Three ball bearings sit in through-bores of a gearbox lid and need one cover that keeps the oil in and stops their outer rings from wandering out. Taking the first bore as datum, the bores lie in line at 0, 85 and 154 mm, with diameters of 52, 52 and 40 mm. The bearings' faces are 7 mm below the lid's flat top, and their inner rings turn. M6 threads stand at (−32, 0), (186, 0), (42, ±27) and (122, ±27). The lid's face ends in a radius of 39.7 mm about the last bore, and the cover may not overhang it. The gears are spur gears, so there is hardly any thrust. The yearly need is 80.

With almost no thrust, a 6 mm plate is stiff enough between six screws. It is a slot shape, 233 x 79 mm, that stays just inside the lid's rounded end.

Three round spigots, 6.7 mm high, reach down to the bearings and leave 0.3 mm of end play, so the cover seats on the lid and never clamps a bearing. They are 0.2 mm smaller than their bores, so that all three enter together.

Each spigot is sunk 2 mm in its middle. Only a rim about 5 mm wide can touch, and that meets the outer ring, clear of the turning inner one. The blank is laser-cut from S235 plate, then plate face and spigots are milled. Liquid sealant on the flat face saves a gasket and its uncertain thickness.

The part in CadQuery (millimetres):

```python
"""Reducer cover. The first bore lies at x = 105, not at the origin; z = 0 is the lid's flat top, and the spigots point down."""

import cadquery as cq

CLEAR = {3: 3.4, 4: 4.5, 5: 5.5, 6: 6.6, 8: 9, 10: 11, 12: 13.5, 16: 17.5}
PINION = 17
MODULE = {"first": 1.5, "second": 2, "output": 2.5}
TEETH = {"first": 75, "second": 68, "output": 67}
CENTRES = {stage: MODULE[stage] * (PINION + TEETH[stage]) / 2 for stage in MODULE}
THIRD_S = CENTRES["output"]
SECOND_S = THIRD_S + CENTRES["second"]
INPUT_S = SECOND_S + CENTRES["first"]
SPLIT_Z = 96
LID_Z = 118
B6205 = (25, 52, 15)
B6203 = (17, 40, 12)
SEAT_Z1 = SPLIT_Z + B6205[2]
END_PLAY = 0.3
CAP_W, CAP_T, CAP_RIM, CAP_SUNK = 79, 6, 5, 2
CAP_SCREWS = [(THIRD_S - 32, 0), (INPUT_S + 32, 0), *[(s, t) for s in (147, 227) for t in (-27, 27)]]

CAPPED = {THIRD_S: B6205[1], SECOND_S: B6205[1], INPUT_S: B6203[1]}
CAP_SPIGOT, CAP_PLAY = LID_Z - SEAT_Z1 - END_PLAY, 0.2

# its three spigots hold the bearings' outer rings; set on the lid with liquid sealant
cover = (
    cq.Workplane("XY")
    .pushPoints([((THIRD_S + INPUT_S) / 2, 0)])
    .slot2D(INPUT_S - THIRD_S + CAP_W, CAP_W)
    .pushPoints(CAP_SCREWS)
    .circle(CLEAR[6] / 2)
    .extrude(CAP_T)
)
for s, d in CAPPED.items():
    spigot = (
        cq.Workplane("XY", origin=(s, 0, -CAP_SPIGOT))
        .circle((d - CAP_PLAY) / 2)
        .extrude(CAP_SPIGOT)
    )
    recess = (
        cq.Workplane("XY", origin=(s, 0, -CAP_SPIGOT))
        .circle(d / 2 - CAP_RIM)
        .extrude(CAP_SUNK)
    )
    cover = cover.union(spigot).cut(recess)

result = cover
```
